The open-topped main structure of a 4.25 kg, 230 V rack unit is needed 4,000 times a year, earthed and for indoor use. With x from the middle, y from the unit's face and z from the underside, it fills x ±215.9, y 8 to 236.2 and z up to 42.5 mm, and takes a lid (M3 at ±206.9/21, 112, 227.2; −26/17; 26/227.2), side brackets (M4, y 15, 38, 198.2, 221.2, z 21.85 ±10.5), side rails (M4, y 70 to 184 by 38, z 21.85), M20 glands pulled with 100 N (rear, x 0, ±118, z 21.85), 4.2 mm standoffs (±65/78, ±191/78, ±80/165, ±35/176, ±118/192, ±191/192, −35 and 115/34 and 64) and M4 earth studs (−44, 74, 192/214). The front needs a module bay at x 57 to 195 with M3 at 207.5, z 21.85 ±5.5, a lead tie at 144/36, a 130 × 28 board passing at x −51, M3 screws at −190, −135, 32, and 5 × 3 slots at 22, −162 and 207.5 ±13.5.

Floor, sides, rear and front wall are one folded sheet, so the earth path from wall to wall crosses no joint. Galvanised steel of 1.2 mm is punched on a turret, tapped, folded with one inside radius of 1.2 mm and powder coated.

The sheet alone is too thin for threads. Collars drawn inward give M3 a length of 2.3 mm and M4 2.5 mm. Top flanges 15 mm wide carry the lid's screws and stiffen the walls. The rear flange stops at x ±150, clear of the brake's punch. Beyond it the wall ends 2.4 mm below the lid, and these two slits let warm air out.

At the bay the floor runs flat to the front, with 2 mm relief slits beside the folded walls. The board's opening is 132 × 29 mm, so the board passes with the front piece that carries it. A bridge lanced 3.2 mm up from the floor takes the lead's tie without an added part.

The part in FreeCAD (millimetres):

```python
"""Tray."""

import math

import FreeCAD as App
import Part
from FreeCAD import Vector

W, D, H = 431.8, 236.2, 43.7
MID = H / 2
T, BEND_R = 1.2, 1.2  # sheet, inside radius
BEND = BEND_R + T
TRAY_H = H - T
FRONT = 8  # depth of the front mouldings; the steel begins behind them
LIP, LIP_HOLE = 15, 9  # top flanges; their screws from the outside
WALL_X = W / 2 - T - 0.5  # ends of the front and rear walls
REAR_LIP = 150  # stops short of the brake's punch; the two slits left under the cover let warm air out
FRONT_LIP = (-150, 30)
RELIEF, SLIT = 0.7, 2  # bend reliefs: how far past the bend, how wide
BAY = (57, 195)  # gap in the front wall for the module
COLLAR = {3: 1.1, 4: 1.3}  # height of the tapped collars
SIDE_SCREWS_Y = (21, 112, D - LIP_HOLE)
FRONT_SCREW, REAR_SCREW = (-26, FRONT + LIP_HOLE), (26, D - LIP_HOLE)
COVER_SCREWS = [(s * (W / 2 - LIP_HOLE), y) for s in (-1, 1) for y in SIDE_SCREWS_Y] + [FRONT_SCREW, REAR_SCREW]
EAR_Y, EAR_V = (15, 38), 10.5  # M4 threads for the ears, from either end and from mid height
RAIL_Y = [70 + 38 * i for i in range(4)]
SIDE_THREADS = [(y, MID + s * EAR_V) for e in EAR_Y for y in (e, D - e) for s in (-1, 1)] + [(y, MID) for y in RAIL_Y]
STUB_HOLE = 3.6
STUBS = [(-190, 0), (-135, 0), (32, 0)]
SLOT = (5, 3)
PEGS = [(22, 0), (-162, 0)]  # the first places the fascia both ways, the second in height
MODULE_SCREW_X = 207.5
MODULE_SCREWS = [(MODULE_SCREW_X, s * 5.5) for s in (-1, 1)]
CAP_SLOTS = [(MODULE_SCREW_X, s * 13.5) for s in (-1, 1)]
LED_BOARD, LED_BOARD_X = (130, 28), -51
LED_WINDOW = (LED_BOARD[0] + 2, LED_BOARD[1] + 1)
POWER_HOLES = [(s * u, y) for s in (-1, 1) for u, y in ((65, 78), (191, 78), (80, 165), (35, 176), (118, 192), (191, 192))]
STANDOFF_D, STUD_D = 4.2, 4
CONTROL_AT = (40, 49)
CONTROL_HOLES = [(CONTROL_AT[0] + x, CONTROL_AT[1] + y) for x in (-75, 75) for y in (-15, 15)]
STANDOFFS = POWER_HOLES + CONTROL_HOLES
GLANDS_X = {"A": -118, "B": 118, "OUT": 0}
GLAND_HOLE = 20.3
STUDS = [(x + 74, 214) for x in GLANDS_X.values()]
BRIDGE = (18, 8, 3.2)
BRIDGE_AT = (144, 36)


def mirrored(*places):
    return [(s * u, y) for s in (-1, 1) for u, y in places]


def line(*points):
    return Part.makePolygon([Vector(x, 0, z) for x, z in points]).Edges


def bend(z, side, r):
    """A quarter circle about (BEND, z), from below (side -1) or above (side 1) round to the wall."""
    k = r * math.sqrt(0.5)
    return Part.Arc(Vector(BEND, 0, z + side * r), Vector(BEND - k, 0, z + side * k), Vector(BEND - r, 0, z)).toShape()


def wall_section(lip):
    """A wall folded up from the floor, with or without its top flange; outside at x = 0, inside toward +x."""
    low, high = BEND, TRAY_H - BEND
    edges = [bend(low, -1, BEND)] + line((0, low), (0, high))
    if lip:
        edges.append(bend(high, 1, BEND))
        edges += line((BEND, TRAY_H), (LIP, TRAY_H), (LIP, TRAY_H - T), (BEND, TRAY_H - T))
        edges.append(bend(high, 1, BEND_R))
    else:
        edges += line((0, high), (T, high))
    edges += line((T, high), (T, low)) + [bend(low, -1, BEND_R)] + line((BEND, T), (BEND, 0))
    return Part.Face(Part.Wire(edges))


walls = [  # start, inward, length, top flange
    ((-W / 2, D), (1, 0), D - FRONT, True),
    ((W / 2, FRONT), (-1, 0), D - FRONT, True),
    ((WALL_X, D), (0, -1), 2 * WALL_X, False),
    ((REAR_LIP, D), (0, -1), 2 * REAR_LIP, True),
    ((-WALL_X, FRONT), (0, 1), WALL_X + BAY[0], False),
    ((FRONT_LIP[0], FRONT), (0, 1), FRONT_LIP[1] - FRONT_LIP[0], True),
    ((BAY[1], FRONT), (0, 1), WALL_X - BAY[1], False),
]
notch = 2 * (BEND + RELIEF)
collars = [(Vector(x, y, TRAY_H), Vector(0, 0, -1), 3) for x, y in COVER_SCREWS]
collars += [(Vector(s * W / 2, y, z), Vector(-s, 0, 0), 4) for s in (-1, 1) for y, z in SIDE_THREADS]
collars += [(Vector(x, FRONT, MID + v), Vector(0, 1, 0), 3) for x, v in MODULE_SCREWS]

# floor
floor = Part.makeBox(W - 2 * BEND, D - FRONT - 2 * BEND, T, Vector(-W / 2 + BEND, FRONT + BEND, 0))
floor = floor.fuse(Part.makeBox(BAY[1] - BAY[0], 2 * BEND, T, Vector(BAY[0], FRONT, 0))).removeSplitter()
holes = [Part.makeBox(SLIT, notch, T, Vector(x, FRONT - notch / 2, 0)) for x in (BAY[0], BAY[1] - SLIT)]
holes += [Part.makeCylinder(STANDOFF_D / 2, T, Vector(x, y, 0)) for x, y in STANDOFFS]
holes += [Part.makeCylinder(STUD_D / 2, T, Vector(x, y, 0)) for x, y in STUDS]
sheet = [floor.cut(holes)]

# walls, with the corners relieved
for start, (x, y), length, lip in walls:
    wall = wall_section(lip).extrude(Vector(0, -length, 0))
    turn = App.Rotation(Vector(0, 0, 1), math.degrees(math.atan2(y, x)))
    sheet.append(wall.transformed(App.Placement(Vector(*start, 0), turn).toMatrix()))
notches = [
    Part.makeBox(notch, notch, notch, Vector(x - notch / 2, y - notch / 2, -notch / 2))
    for x, y in mirrored((W / 2, FRONT), (W / 2, D))
]
sheet = [piece.cut(notches) for piece in sheet]
tray = sheet[0].multiFuse(sheet[1:]).removeSplitter()

# openings in the front and rear walls
windows = [((LED_BOARD_X, 0), LED_WINDOW)] + [(place, SLOT) for place in PEGS + CAP_SLOTS]
openings = [
    Part.makeBox(w, T, h, Vector(x - w / 2, FRONT, MID + v - h / 2))
    for (x, v), (w, h) in windows
]
openings += [Part.makeCylinder(STUB_HOLE / 2, T, Vector(x, FRONT, MID + v), Vector(0, 1, 0)) for x, v in STUBS]
openings += [Part.makeCylinder(GLAND_HOLE / 2, T, Vector(x, D, MID), Vector(0, -1, 0)) for x in GLANDS_X.values()]
tray = tray.cut(openings)

# tapped collars
tray = tray.multiFuse([
    Part.makeCylinder((thread + T) / 2, T + COLLAR[thread], place, inward)
    for place, inward, thread in collars
]).removeSplitter()
tray = tray.cut([
    Part.makeCylinder(thread / 2, T + COLLAR[thread], place, inward)
    for place, inward, thread in collars
])


def bridge(z):
    """The bridge's outside (z = T) or the hollow under it (z = 0)."""
    x, y = BRIDGE_AT
    length, width, height = BRIDGE
    outline = [(-length / 2, 0), (length / 2, 0), (length / 2 - height, height), (height - length / 2, height)]
    points = [Vector(x + u, y - width / 2, z + v) for u, v in outline]
    solid = Part.Face(Part.makePolygon(points + points[:1])).extrude(Vector(0, width, 0))
    top = [
        e for e in solid.Edges
        if abs(e.CenterOfMass.z - z - height) < 0.01 and abs(e.CenterOfMass.y - y) < 0.01
    ]
    return solid.makeFillet(BEND_R + z, top)


tray = tray.fuse(bridge(T)).removeSplitter().cut(bridge(0))

result = tray.removeSplitter()
Part.show(result)
```
